- One of two doors over a battery's room on a rail cart; cells are slid out through the opening.
- Datum: the opening's middle, at the deck. It reaches 500 mm to each side and 465 mm up, without a sill. This door closes the left half, seen from outside.
- The frame is 4 mm thick. Two weld-on hinges, 100 mm long, centre at 85 and 385 mm up; their fins meet the door's edge 513 mm from the middle.
- Quarter-turn lock: barrel 19 mm with two flats 16 mm apart, 20 mm long, at 60 mm out and 438 mm up. Its tongue turns up behind the frame.
- At least 70 cm² of air must enter low down.
- Up to 30 mm of depth is free in front of the frame.
- Opened by hand, in dusty halls; 100 a year.

The lock sets the door's depth. Its 20 mm barrel must bring the tongue just behind a 4 mm frame, so the face stands 16 mm in front: 15 mm of folded edge and 1 mm of gap.

Those edges, turned back on all four sides, also make 2 mm DC01 sheet stiff without ribs, and give the hinges something to be welded to. They stop 5 mm short of each corner, so the folds don't collide and no corner needs welding.

The pan is 511 mm wide and 477 mm high. It starts 5 mm above the deck, laps the opening by 13 mm at the side and 17 mm at the top, and leaves 2 mm to the middle for its neighbour.

Twelve slots of 120 × 6 mm in the lower half let in air through 85 cm². The lock's hole has flats, so the barrel can't turn. Rim and slots are broken by 0.3 mm for hands and paint.

The part in CadQuery (millimetres):

```python
"""The left door, seen from outside. Drawn from its own middle, not the opening's: x points right, y up, z out of the cabinet."""

import cadquery as cq

SHEET_BREAK = 0.3
SHEET, BEND_R = 2, 2
OPENING_H = 465
DOOR_W = 511
DOOR_H = OPENING_H + 12
DOOR_RETURN = 15
DOOR_FOOT = 5
DOOR_EDGE = 513
VENT_L, VENT_W, VENT_PITCH = 120, 6, 16
LOCK_Y = 60
LOCK_Z = OPENING_H - 27
LOCK_D = 19
LOCK_FLAT = 16


def folded(w, t, r, plane):
    """Section of a bent sheet, with a return at each end."""
    bend = r + t
    return (
        cq.Workplane(plane)
        .moveTo(-w, -DOOR_RETURN)
        .lineTo(-w, -bend)
        .tangentArcPoint((-w + bend, 0), relative=False)
        .lineTo(w - bend, 0)
        .tangentArcPoint((w, -bend), relative=False)
        .lineTo(w, -DOOR_RETURN)
        .lineTo(w - t, -DOOR_RETURN)
        .lineTo(w - t, -bend)
        .tangentArcPoint((w - bend, -t), relative=False)
        .lineTo(-w + bend, -t)
        .tangentArcPoint((-w + t, -bend), relative=False)
        .lineTo(-w + t, -DOOR_RETURN)
        .close()
    )


def door_cutouts(side):
    """Vents and the lock's hole, seen from outside, from the door's middle."""
    lock_at = (side * (LOCK_Y - DOOR_EDGE + DOOR_W / 2), LOCK_Z - DOOR_FOOT - DOOR_H / 2, 0)
    lock = (
        cq.Workplane("XY", origin=lock_at)
        .circle(LOCK_D / 2 + 0.15)
        .extrude(-SHEET)
        .intersect(cq.Workplane("XY", origin=lock_at).box(LOCK_FLAT + 0.3, 2 * LOCK_D, 4 * SHEET))
    )
    vents = (
        cq.Workplane("XY", origin=(0, -DOOR_H / 4, 0))
        .rarray(VENT_L + 20, VENT_PITCH, 2, 6)
        .slot2D(VENT_L, VENT_W)
        .extrude(-SHEET)
    )
    return lock, vents


def bent_door(side):
    """A shallow pan with its face on z = 0."""
    bend = SHEET + BEND_R
    lock, vents = door_cutouts(side)
    return (
        folded(DOOR_W / 2, SHEET, BEND_R, "XZ")
        .extrude(DOOR_H / 2 - bend - 1, both=True)
        .union(folded(DOOR_H / 2, SHEET, BEND_R, "YZ").extrude(DOOR_W / 2 - bend - 1, both=True))
        .cut(lock)
        .cut(vents)
    )


side = -1

pan = bent_door(side)
vents = pan.edges(
    cq.selectors.BoxSelector(
        (-VENT_L - 20, -DOOR_H / 4 - 3 * VENT_PITCH, -0.1),
        (VENT_L + 20, -DOOR_H / 4 + 3 * VENT_PITCH, 0.1),
    )
)
result = pan.faces("<Z").edges().add(vents).chamfer(SHEET_BREAK)
```
